- Upright guide for a sampler's probe slider, carried on a moving arm; every gram counts.
- Datum: the foot's shoulder and the probe's axis.
- Foot: a spigot 20.5 mm square, 22 mm high, its rear and left faces 10.5 mm from the axis. Each of these has an M3 thread 11 mm up, 6.5 mm from the axis: to the left in the rear face, to the front in the left face.
- Cap: a similar spigot, in line with the foot's, 10 mm deep, with one M3 thread in the rear face at half its depth, 6.5 mm to the left of the axis.
- Probe slider: 20.6 mm square, 28 mm high, with a stroke of 220 mm and 2 mm of overrun at each end. A screw head of 5.6 mm stands out of its right face, 7 mm above its middle.
- A 6 mm guide tube for the drive rod is bonded into the rear right corner, 7.4 mm from the axis both ways.
- Load: 1 N sideways at the top; the tube may bend 0.2 mm.
- Over open acid samples: no metal. 1,000 a year.

Its neighbours add up to the length: 22 mm of foot spigot, 28 mm of slider, 224 mm of travel with overrun, and 10 mm of cap make 284 mm.

A stock square tube of phenolic laminate, 25 mm outside with 2 mm walls, has the 21 mm bore that slider and spigots need. It is light, contains no metal and only has to be sawn, slotted and drilled. With a modulus of about 7,000 N/mm², 1 N at the top bends it 284³ / (3 x 7,000 x 16,300) = 0.07 mm; the slot adds a little.

The slot in the right wall lets the slider's screw head travel. It is 7 mm wide and runs from 38 to 272 mm, which leaves about 2 mm beyond the head at both overruns. Both ends of the tube stay closed rings, where the spigots hold it.

Two screw holes at the foot, in adjoining walls, pull the tube into a corner of its spigot, so the play does not let it rock. One hole holds the cap.

CAD program (FreeCAD, mm):

```python
"""Tower."""

import math

import FreeCAD as App
import Part
from FreeCAD import Vector

TUBE_WALL = 2
TUBE_R = 2
TOWER, TOWER_FOOT, TOWER_TOP, CAP_T = 25, 332, 632, 16
Z_TRAVEL = 220
OVERRUN = 2
TOWER_SPIGOT, CAP_IN, PIN_Y = 22, 10, 6.5
Z_SLIDER_H = 28
TOWER_SLOT = 7
Z_SLIDER_TOP = TOWER_TOP - CAP_T - CAP_IN - OVERRUN
Z_SLIDER_Z, LOCK_UP = Z_SLIDER_TOP - Z_SLIDER_H / 2, 7  # the slider's middle; the probe's screw lies above it
CLEAR = {3: 3.4, 4: 4.5, 5: 5.5}


def about(u, v, wide, high, r=0):
    return (u - wide / 2, u + wide / 2, v - high / 2, v + high / 2, r)


def shape(rect):
    """The face of a rounded rectangle."""
    u0, u1, v0, v1, r = rect
    if not r:
        corners = [Vector(u0, v0, 0), Vector(u1, v0, 0), Vector(u1, v1, 0), Vector(u0, v1, 0)]
        return Part.Face(Part.makePolygon(corners + corners[:1]))
    k = r * (1 - math.sqrt(0.5))
    edges = [
        Part.LineSegment(Vector(u0 + r, v0, 0), Vector(u1 - r, v0, 0)),
        Part.Arc(Vector(u1 - r, v0, 0), Vector(u1 - k, v0 + k, 0), Vector(u1, v0 + r, 0)),
        Part.LineSegment(Vector(u1, v0 + r, 0), Vector(u1, v1 - r, 0)),
        Part.Arc(Vector(u1, v1 - r, 0), Vector(u1 - k, v1 - k, 0), Vector(u1 - r, v1, 0)),
        Part.LineSegment(Vector(u1 - r, v1, 0), Vector(u0 + r, v1, 0)),
        Part.Arc(Vector(u0 + r, v1, 0), Vector(u0 + k, v1 - k, 0), Vector(u0, v1 - r, 0)),
        Part.LineSegment(Vector(u0, v1 - r, 0), Vector(u0, v0 + r, 0)),
        Part.Arc(Vector(u0, v0 + r, 0), Vector(u0 + k, v0 + k, 0), Vector(u0 + r, v0, 0)),
    ]
    return Part.Face(Part.Wire([edge.toShape() for edge in edges]))


def prism(plane, rect, start, end):
    """A rounded rectangle, extruded between two offsets of a plane."""
    block = shape(rect).translated(Vector(0, 0, start)).extrude(Vector(0, 0, end - start))
    return block.transformed(plane.toMatrix())


def rod(at, way, d, length):
    """A cylinder from a point along a direction."""
    return Part.makeCylinder(d / 2, length, at, way)


X, Y, Z = Vector(1, 0, 0), Vector(0, 1, 0), Vector(0, 0, 1)
ZX = App.Placement(Vector(0, 0, 0), App.Rotation(Vector(1, 1, 1), -120))  # sketches in (z, x), offsets along y


def box_tube(wide, high, wall, r, length):
    outer = shape(about(0, 0, wide, high, r)).extrude(Vector(0, 0, length))
    inner = shape(about(0, 0, wide - 2 * wall, high - 2 * wall, max(r - wall, 0))).extrude(Vector(0, 0, length))
    return outer.cut(inner)


TOWER_LENGTH = TOWER_TOP - CAP_T - TOWER_FOOT
TOWER_PINS = (TOWER_SPIGOT / 2, TOWER_LENGTH - CAP_IN / 2)
LOCK_Z = Z_SLIDER_Z + LOCK_UP
TOWER_WAY = (LOCK_Z - TOWER_FOOT - Z_TRAVEL - TOWER_SLOT, LOCK_Z - TOWER_FOOT + TOWER_SLOT, -TOWER_SLOT / 2, TOWER_SLOT / 2, TOWER_SLOT / 2 - 0.01)

tower = box_tube(TOWER, TOWER, TUBE_WALL, TUBE_R, TOWER_LENGTH)
tower = tower.cut(prism(ZX, TOWER_WAY, -TOWER, 0))
for z in TOWER_PINS:
    tower = tower.cut(rod(Vector(0, PIN_Y, z), X, CLEAR[3], TOWER))
tower = tower.cut(rod(Vector(-PIN_Y, 0, TOWER_PINS[0]), Y, CLEAR[3], TOWER))

result = tower
Part.show(result)
```
